Design the link between a gearmotor's plastic shaft and the right-hand paddle of a sand robot. Distances run outward from the shaft's end. The shaft is 5.4 mm across with flats 3.6 mm apart, and the flats start at -8.8 mm. Its end has a plain 1.9 mm hole, 7 mm deep, for a pointed 2.3 x 8 screw with a 4.4 mm head. The paddle's hub face is at 16.6 mm. Its socket is 7 mm square and 16 mm deep, with two sides parallel to the flats. A 2 mm thread-forming screw crosses the socket at 26.6 mm, square to the flats. The link passes a fixed 13 mm opening. It carries 0.39 N m at stall and up to 7.4 N across the paddle's middle, at 33.6 mm. The paddle must come off without loosening the link from the shaft. Sun and 70 °C; 20 a year.

Torque should pass through shapes, not screws, so both ends are keyed. I print the sleeve in ASA, which stands the heat and sun.

The inner end has a socket of 5.35 x 3.55 mm, 7.5 mm deep, a 0.05 mm press on the flats. Its outside is 8 mm, which leaves a 1.3 mm wall round the shaft. Beyond it the sleeve grows to 10 mm and clears the opening by 1.5 mm all round.

A 2 mm floor with a 2.7 mm hole takes the shaft screw. From there a 4.8 mm bore runs out through the spigot, for the screw's head and the driver. The paddle has its own cross screw in a 1.6 mm pilot, so it comes off while the sleeve stays.

The spigot is 7.05 mm square and 15 mm long, 1 mm short of the socket's floor. Its wall is 1.1 mm at the thinnest: 390 / (2 x 34 x 1.1) = 5 MPa at stall, before the notch of the cross hole.

The model, in build123d:

```python
"""Sleeve. x runs outward from its inner end, which lies 7.5 mm inward of the shaft's end.
MOTOR_X, SHAFT_END, SLEEVE_X, SLEEVE_STEP and PADDLE_X count from the robot's middle."""

from build123d import *

M25_CLEAR = 2.7
PILOT_20 = 1.6
PRESS = 0.05
MOTOR_X = 38
SHAFT_D = 5.4
SHAFT_FLATS = 3.6
SHAFT_L = 36.8
SHAFT_END = MOTOR_X + SHAFT_L / 2
PADDLE_X = 90
HUB_L = 34
SLEEVE_D, SLEEVE_STEP = 10, 57
SLEEVE_NOSE_D = 8  # a wall of three beads round the shaft
SOCKET_L, SOCKET_FLOOR, SLEEVE_BORE = 7.5, 2, 4.8  # pressed on the TT shaft; the bore passes the shaft screw and its driver
SPIGOT_SQUARE, SPIGOT_HEXAGON, SPIGOT_L = 7, 7.4, 15  # right and left, across flats: neither enters the other's socket
CROSS_X = 7
SLEEVE_X = SHAFT_END - SOCKET_L
UP = (Align.CENTER, Align.CENTER, Align.MIN)


def flatted(d, flats):
    with BuildSketch() as section:
        Circle(d / 2)
        Rectangle(flats, d, mode=Mode.INTERSECT)
    return section.sketch


def spigot_section(side, more=0.0):
    """Square on the robot's right and hexagonal on its left, so that a paddle goes on one way round only."""
    with BuildSketch() as section:
        if side < 0:
            Rectangle(SPIGOT_SQUARE + more, SPIGOT_SQUARE + more)
        else:
            RegularPolygon((SPIGOT_HEXAGON + more) / 2, 6, major_radius=False, rotation=90)
    return section.sketch


side = -1

step, shoulder = SLEEVE_STEP - SLEEVE_X, PADDLE_X - HUB_L / 2 - SLEEVE_X
with BuildPart() as sleeve:
    with BuildSketch():
        Polygon((0, 0), (shoulder, 0), (shoulder, SLEEVE_D / 2), (step + 1, SLEEVE_D / 2), (step, SLEEVE_NOSE_D / 2), (0, SLEEVE_NOSE_D / 2), align=None)
    revolve(axis=Axis.X)
    extrude(Plane.YZ.offset(shoulder) * spigot_section(side, PRESS), SPIGOT_L)
    chamfer(sleeve.faces().sort_by(Axis.X)[-1].edges(), 0.3)
    extrude(Plane.YZ * flatted(SHAFT_D - PRESS, SHAFT_FLATS - PRESS), SOCKET_L, mode=Mode.SUBTRACT)
    chamfer(sleeve.faces().sort_by(Axis.X)[0].inner_wires()[0].edges(), 0.3)
    with Locations(Plane.YZ.offset(SOCKET_L)):
        Cylinder(M25_CLEAR / 2, SOCKET_FLOOR, align=UP, mode=Mode.SUBTRACT)
        with Locations((0, 0, SOCKET_FLOOR)):
            Cylinder(SLEEVE_BORE / 2, shoulder + SPIGOT_L, align=UP, mode=Mode.SUBTRACT)
    with Locations((PADDLE_X - CROSS_X - SLEEVE_X, 0, 0)):
        Cylinder(PILOT_20 / 2, SLEEVE_D, rotation=(90, 0, 0), mode=Mode.SUBTRACT)

result = sleeve.part
```
